- Purpose: a balance bar under a small rover's floor. It turns as the two suspension arms swing against each other, and so holds the body level between them.
- Datum: its vertical pivot.
- Pivot: a 5.95 mm sleeve with two flanged bushes, 8 mm outside, flanges 12 x 1 mm. Floor and yoke leave 15.2 mm of height. The yoke's feet leave 25 mm fore and aft, over a width of 16 mm.
- Links: ball centres 78.5 mm to each side and 5.7 mm below the floor. Each ball stands 4.5 mm off its seat and is held by an M3 screw along the bar.
- Stops: the floor has slots 3 mm deep, 55 mm to each side, that stop an 8 mm square lug at 5.1 degrees each way.
- Load: 175 N from each link, both fore or both aft.
- Quantity: 100 a year.

Both links can push the same way, so the bar bends about its pivot. It is widest there, 22 mm, and tapers to 10 mm at the ends, where the moment runs out. At the bush bore the stress is 175 x 78.5 / 983 = 14 MPa, which PETG carries with the layers along the bar. It is printed on its underside for that.

The width can't grow much: at full swing the bar passes the yoke's feet with about 0.7 mm to spare.

The thickness is 12.8 mm. With two 1 mm flanges that makes 14.8 mm in the 15.2 mm gap, so the bar turns freely without rocking. The bush seat is reamed for a light press fit.

Two lugs, 8 mm square and 3.4 mm high, reach 2.2 mm into the floor's slots and end the swing. Each end has a hole 11 mm deep for a long brass insert, which takes the link's screw.

The model, in build123d:

```python
"""Differential bar. About its pivot, z = 0 on its upper face. Under the floor"""

from build123d import *

SIDES = LEFT, RIGHT = -1, 1
M3_INSERT = 4
LINK_INSERT_DEPTH = 11
PRESS = 0.03
LEAD_IN = 0.4
TONGUE_T = 12.8
BUSH_OD = 8
DIFF_HALF = 74
DIFF_HUB_R = 11
DIFF_END_W = 10
DIFF_BALL_DROP = 4.5
STOP_Y = 55
STOP_LUG = 8
STOP_LUG_H = 3.4
UP = (Align.CENTER, Align.CENTER, Align.MIN)


def both_sides(half):
    """A closed outline from its +y half."""
    return [*[(x, -y) for x, y in half], *[(x, y) for x, y in reversed(half) if y]]


def facing(origin, z, x=None):
    return Plane(origin, x_dir=x, z_dir=z).location


with BuildPart() as bar:
    with BuildSketch():
        Polygon(*[(y, x) for x, y in both_sides([(-DIFF_HALF, DIFF_END_W / 2), (-DIFF_HUB_R, DIFF_HUB_R), (DIFF_HUB_R, DIFF_HUB_R), (DIFF_HALF, DIFF_END_W / 2)])][::-1], align=None)
    extrude(amount=-TONGUE_T)
    with Locations(*[(0, s * STOP_Y, 0) for s in SIDES]):
        Box(STOP_LUG, STOP_LUG, STOP_LUG_H, align=UP)
    with Locations(Pos(), facing((0, 0, -TONGUE_T), (0, 0, -1))):
        CounterSinkHole((BUSH_OD - PRESS) / 2, BUSH_OD / 2 + LEAD_IN, TONGUE_T, 90)
    with Locations(*[facing((0, s * DIFF_HALF, -DIFF_BALL_DROP), (0, s, 0)) for s in SIDES]):
        Hole(M3_INSERT / 2, LINK_INSERT_DEPTH)

result = bar.part
```
